Job: pass 500 A from a fuse's outer blade to four thin copper strips inside, and anchor the blade to the end plate. 120,000 a year.

Take the blade's centre as datum.
- Blade: copper, 32 x 6 mm. Its front edge is round; its rear edge tapers at 30° a side to about 2 mm, along the whole blade. Its inner end must sit 2.9 mm below the plate's seat.
- Plate: 2 mm thick. Its seat is the floor of a 0.4 mm recess, flat over 48 x 41 mm with corners R8, centred on the blade. Two M4 x 6 screws come through it at ±16.5 mm across the blade and 5 mm in front of the datum.
- Strips: 24 mm wide. Their tabs are resistance-welded to the inner side and cover 38.5 mm front to back, centred on the blade.
- Cavity: 54 x 53 mm, corners R18, its centre 4.5 mm in front of the datum. Leave 1.5 mm for sand.

Withdrawal pulls 200 N on the blade, toward the rear, at worst 43 mm outside the seat. The inner side is buried in quartz sand.

The strips want a flat, whole face and the blade wants a deep joint, both in one piece of copper. A 4 mm ETP blank allows that: the socket goes in 2.9 mm and leaves a 1.1 mm floor with no opening under the tabs.

The blank is 46 x 40 mm. Square corners would hit the cavity's R18 corners, so they are R14, which leaves at least 2 mm for sand. Socket and M4 holes are machined in one set-up.

The socket has 0.05 mm of gap for silver braze, except beside the blade's rear taper, where it opens to about 0.7 mm and lets the flux out. Its 0.7 mm bevel keeps the fillet below the seat, so the foot pulls up flat. Floor and walls, without those at the taper, give over 300 mm², or less than 1.7 A/mm².

The 200 N pull makes up to 8.6 Nm. The foot tips about its front edge, 15 mm from the screws, which loads each with about 290 N on 4 mm of thread.

CAD program (FreeCAD, mm):

```python
"""Blade foot. The blade stands on the floor of a blind socket, whose bevel takes the braze fillet under the plate's seat.

The origin is on the inner side, midway between the screws and 5 mm in front of the blade's centre; +Y is to the rear, +Z outward.
"""

import FreeCAD as App
import Part
from FreeCAD import Vector

LENGTH, BLADE_W, BLADE_T, BLADE_L = 150, 32, 6, 46
BLADE_SETBACK = 14.5  # blade's rear edge to the back of the fuse's body
LUG_GAP = 63  # between the inner faces of the fuse's two end plates
BODY_W = 71
PANEL_H = 0.4  # depth of the plate's recess, whose floor is the seat
BLADE_SCREW_PITCH = 33
FOOT_W, FOOT_L, FOOT_R, FOOT_T, BRAZE_GAP, BRAZE_BEVEL = 46, 40, 14, 4, 0.05, 0.7
BLADE_SCREW = 4, 6, 7, 1.7, 2.6  # thread, length, head, rim height, head height; JIS B 1111 pan head, its end flush with the foot's inner side
MID = LENGTH / 2
PLATE_Z = LUG_GAP / 2
FOOT_Z = PLATE_Z + PANEL_H - FOOT_T
ENTRY_Y = BODY_W / 2 - BLADE_SETBACK
BLADE_Y = ENTRY_Y - BLADE_W / 2
SOCKET_H = FOOT_Z + FOOT_T - (MID - BLADE_L)
BLADE_SCREWS = [(i * BLADE_SCREW_PITCH / 2, 0) for i in (-1, 1)]

foot = Part.makeBox(FOOT_W, FOOT_L, FOOT_T, Vector(-FOOT_W / 2, BLADE_Y - FOOT_L / 2, 0))
foot = foot.makeFillet(FOOT_R, [e for e in foot.Edges if e.BoundBox.ZLength > FOOT_T / 2])

r = BLADE_T / 2 + BRAZE_GAP
y = (BLADE_W - BLADE_T) / 2  # middle of the slot to the centres of its ends
slot = Part.Wire([
    Part.LineSegment(Vector(r, -y, 0), Vector(r, y, 0)).toShape(),
    Part.Arc(Vector(r, y, 0), Vector(0, y + r, 0), Vector(-r, y, 0)).toShape(),
    Part.LineSegment(Vector(-r, y, 0), Vector(-r, -y, 0)).toShape(),
    Part.Arc(Vector(-r, -y, 0), Vector(0, -y - r, 0), Vector(r, -y, 0)).toShape(),
])
socket = Part.Face(slot).extrude(Vector(0, 0, SOCKET_H))
foot = foot.cut(socket.translated(Vector(0, BLADE_Y, FOOT_T - SOCKET_H)))

# the socket's rim
rim = [
    e for e in foot.Edges
    if e.CenterOfMass.z > FOOT_T - 0.01
    and abs(e.CenterOfMass.x) < BLADE_T
    and abs(e.CenterOfMass.y - BLADE_Y) < BLADE_W / 2
]
foot = foot.makeChamfer(BRAZE_BEVEL, rim)

for x, y in BLADE_SCREWS:  # tapped M4
    foot = foot.cut(Part.makeCylinder(BLADE_SCREW[0] / 2, FOOT_T + 2, Vector(x, y, -1)))

result = foot
Part.show(result)
```
